Background: a battery core in a thin film sleeve stands in a drawn metal can. A part is needed between the sleeve and the can's floor. Positions are from the centre of the floor.

- Can: 171.7 x 69.9 mm inside, with R1.6 where walls meet floor.
- Sleeve: polypropylene film, 170.5 x 68.9 mm at its foot, lower edges R0.3. Its edges must not ride on the can's radius.
- The sleeve's floor has twelve 3 mm holes at x = ±13, ±39 and ±65, y = ±24 mm. Electrolyte runs down the can's walls and must reach them.
- The part is attached to the sleeve before the core goes in.
- It carries the core, about 5 kg, and insulates it from the can.
- Height is precious: every 0.1 mm is taken from the core.
- LiPF6 carbonate electrolyte, for life.
- Quantity: 1,000,000 a year.

A flat sheet is enough, so I cut it from polypropylene on a steel-rule die. It heat welds to the sleeve, which is the same plastic, and stands up to the electrolyte.

The thickness comes from the can's inner radius. Resting on the bare floor, the sleeve's edge would foul the R1.6 by about 0.2 mm. Raised by 0.5 mm it clears by almost 0.2 mm when the core is centred. Pushed fully aside it can still touch, which I accept to save height.

The sheet is 168 x 66 mm with R3 corners. The flat part of the floor is 168.5 x 66.7 mm, so the sheet lies inside the radius.

Twelve channels, 5 mm wide, run in from the long edges and end in a half circle centred on each hole. Electrolyte flows from the wall along the channel to the hole. Between channels 21 mm of sheet remains, which carries the core easily.

The part in FreeCAD (millimetres):

```python
"""Bottom spacer."""

import math

import FreeCAD as App
import Part
from FreeCAD import Vector

CORE_R = 3
SPACER, SPACER_W, SPACER_T, CHANNEL = 0.5, 168, 66, 5
WEEP_PITCH = 26
WEEP_Y = 24
WEEPS = [((k - 2.5) * WEEP_PITCH, y) for y in (-WEEP_Y, WEEP_Y) for k in range(6)]


def weep(x, y):
    """A round-ended channel from (x, y) out past the spacer's edge."""
    r = math.copysign(CHANNEL / 2, y)
    a, b = Vector(x - r, 2 * y, 0), Vector(x - r, y, 0)
    c, d = Vector(x + r, y, 0), Vector(x + r, 2 * y, 0)
    wire = Part.Wire([
        Part.LineSegment(a, b).toShape(),
        Part.Arc(b, Vector(x, y - r, 0), c).toShape(),
        Part.LineSegment(c, d).toShape(),
        Part.LineSegment(d, a).toShape(),
    ])
    return Part.Face(wire).extrude(Vector(0, 0, SPACER))


spacer = Part.makeBox(SPACER_W, SPACER_T, SPACER, Vector(-SPACER_W / 2, -SPACER_T / 2, 0))
corners = [e for e in spacer.Edges if e.BoundBox.ZLength > SPACER / 2]
spacer = spacer.makeFillet(CORE_R, corners)

# electrolyte runs in from the can's walls
spacer = spacer.cut([weep(x, y) for x, y in WEEPS])

result = spacer
Part.show(result)
```
